This piece joins the table of a dispensing robot to its guides and belt. Datum: midway between the rails, on their seat; u forward, v sideways, h up.

- Four guide blocks at u ±32, v ±45, tops at h 16, M3 threads 20 along u by 25 along v.
- Belt, pulleys and idler fork stay within v ±18.5 and below h 23.
- The belt's anchor bolts up against h 24, by M4 at u -2 and 9, v -14.35.
- Two table risers, 10 wide at v ±75, stand on h 20 from u -15 forward, with M4 threads at u 7 and 48.
- A fixed cover encloses v ±66.5 up to h 30, its skirts ending at h 21.5. Guards below rise to h 14.
- A home flag screws up at u ±4.5, v 35, h 16, by M3.
- Buffers at v ±26, h 22 meet faces 110 apart.

The table and its load weigh 111 N. 300 a year.

The load must leave a covered space through the gap between skirt and guard, h 14 to 21.5. So the carriage is a 12 mm body, 110 long and 130 wide, with a thin wing on each side. The wings lie from h 16 to 20, clearing the guard by 2 and the skirt by 1.5.

At 4 mm they are thick enough. With the whole 111 N on one side, 10 outside the root, 1,110 N mm over 70 x 4²/6 = 187 mm³ gives 6 MPa. A load set far forward raises that several times, still well below yield. The wings run only from u -15, where the risers begin.

A channel 38 wide and 8 deep clears the belt drive and leaves a 4 mm web, to which the anchor is screwed with countersunk heads.

It is milled from 6061-T6. Block seats and channel are cut first, in one set-up, so the four seats share a plane. Screws into the blocks are counterbored, which keeps them under the cover.

CAD program (CadQuery, mm):

```python
"""Y carriage."""

import math
import cadquery as cq

SIDES = (-1, 1)
CLEARANCE = {3: 3.4, 4: 4.5, 5: 5.5, 6: 6.6, 10: 11}
COUNTERBORE = {3: (6.5, 3.5), 4: (8, 4.5), 5: (10, 5.5), 6: (11, 6.5)}  # diameter, depth
SUNK_HEAD = 9  # ISO 10642, M4
BLOCK_TOP = 16
BLOCK_HOLES = (20, 25)
CARRIAGE_T, CARRIAGE_L, CHANNEL_HALF, CHANNEL_TOP = 12, 110, 19, 24
CARRIAGE_TOP = BLOCK_TOP + CARRIAGE_T
BELT_PITCH = 3
BELT_BACK = 0.8
PULLEY_TEETH = 20
PITCH_R = PULLEY_TEETH * BELT_PITCH / (2 * math.pi)
ANCHOR_T = 8
ANCHOR_SCREW = 5.5
FLAG_SCREWS = [(s * 4.5, 13) for s in SIDES]

WING_ROOT, WING_TOP, RISER_V, RISER_T, RISER_L, RISER_SCREWS = 65, 20, 75, 10, 110, (-33, 8)
TABLE_LEAD = 40  # the table stands so far ahead of its carriage, which brings its rear edge 25 past the needles
RAILS = (-45, 45)
BLOCK_PITCH = 64
ANCHOR = (3.5, -PITCH_R - BELT_BACK)  # on the carriage, at the belt's back
FLAG = (0, 22)

block_spots = [
    (s * BLOCK_PITCH / 2 + a * BLOCK_HOLES[0] / 2, v + b * BLOCK_HOLES[1] / 2)
    for s in SIDES for v in RAILS for a in SIDES for b in SIDES
]
anchor_spots = [(ANCHOR[0] + s * ANCHOR_SCREW, ANCHOR[1] - ANCHOR_T / 2) for s in SIDES]
flag_spots = [(FLAG[0] + x, FLAG[1] + y) for x, y in FLAG_SCREWS]
riser_spots = [(TABLE_LEAD + u, s * RISER_V) for u in RISER_SCREWS for s in SIDES]

edge = RISER_V + RISER_T / 2
half = [
    (CHANNEL_HALF, CHANNEL_TOP),
    (CHANNEL_HALF, BLOCK_TOP),
    (edge, BLOCK_TOP),
    (edge, WING_TOP),
    (WING_ROOT, WING_TOP),
    (WING_ROOT, CARRIAGE_TOP),
]
carriage = (
    cq.Workplane("YZ")
    .polyline(half + [(-y, z) for y, z in half[::-1]])
    .close()
    .extrude(CARRIAGE_L / 2, both=True)
)

# the wings end with the risers
tail, wings = -CARRIAGE_L, TABLE_LEAD - RISER_L / 2
notch = (
    cq.Workplane("XY")
    .box(wings - tail, edge + 1 - WING_ROOT, WING_TOP - BLOCK_TOP, centered=False)
    .translate((tail, WING_ROOT, BLOCK_TOP))
    .edges("|Z and >X and <Y")
    .fillet(5.5)
)
carriage = carriage.cut(notch).cut(notch.mirror("XZ"))

# Holes for the guide blocks, the belt anchor and the home flag.
top = cq.Workplane("XY", origin=(0, 0, CARRIAGE_TOP))
carriage = carriage.copyWorkplane(top).pushPoints(block_spots).cboreHole(CLEARANCE[3], *COUNTERBORE[3])
carriage = carriage.copyWorkplane(top).pushPoints(anchor_spots).cskHole(CLEARANCE[4], SUNK_HEAD, 90)
carriage = carriage.copyWorkplane(top).pushPoints(flag_spots).hole(3)

# the riser screws are sunk from below
underside = cq.Workplane(cq.Plane(origin=(0, 0, BLOCK_TOP), xDir=(1, 0, 0), normal=(0, 0, -1)))
carriage = carriage.copyWorkplane(underside).pushPoints(riser_spots).cskHole(CLEARANCE[4], SUNK_HEAD, 90)

result = carriage
```
